The service doors of a forklift are trays of 2 mm sheet, 23 mm deep over the outside. They hang on hooks or stand on pins, and M8 x 16 screws with 2 mm washers draw them shut through 9 mm holes. Behind each screw, 23 from the inside of the sheet, is the flat face of a welded steel frame member. We need the piece that takes the screw there and stops the sheet from being pulled in. Doors come off often, in a dry hall, and hooks and pins carry their weight. Three screws a truck make 90 pieces a year.

The folded edges end 2 mm short of the frame, so the sheet needs a firm stop of its own, or tightening the screw would dish it. So the piece is a round post 23 long, turned from S235 bar, which welds easily to the frame.

Its M8 thread runs right through. Washer and sheet use 4 mm of the 16 mm screw, so 12 mm engage, one and a half diameters, which suits a screw that is undone often. The outside diameter of 20 leaves 6 mm of wall round the thread and a seat wider than the door's 9 mm hole. The ends are plain and square: one is welded, the other meets the sheet.

The model, in build123d:

```python
"""Door boss."""

from build123d import *

DOOR_DEEP = 23


def outline(corners):
    """A sketch through corners (x, y) or (x, y, radius)."""
    with BuildSketch() as shape:
        Polygon(*[c[:2] for c in corners], align=None)
        for x, y, r in (c for c in corners if len(c) == 3):
            fillet(shape.vertices().sort_by_distance((x, y, 0))[0], r)
    return shape.sketch


def turned(profile, mode=Mode.ADD):
    """Revolves corners (diameter, z) about z."""
    revolve(Plane.XZ * outline([(c[0] / 2, *c[1:]) for c in profile]), Axis.Z, mode=mode)


outside = 20
inside = 8
length = DOOR_DEEP

with BuildPart() as part:
    turned([(inside, 0), (outside, 0), (outside, length), (inside, length)])

result = part.part
```
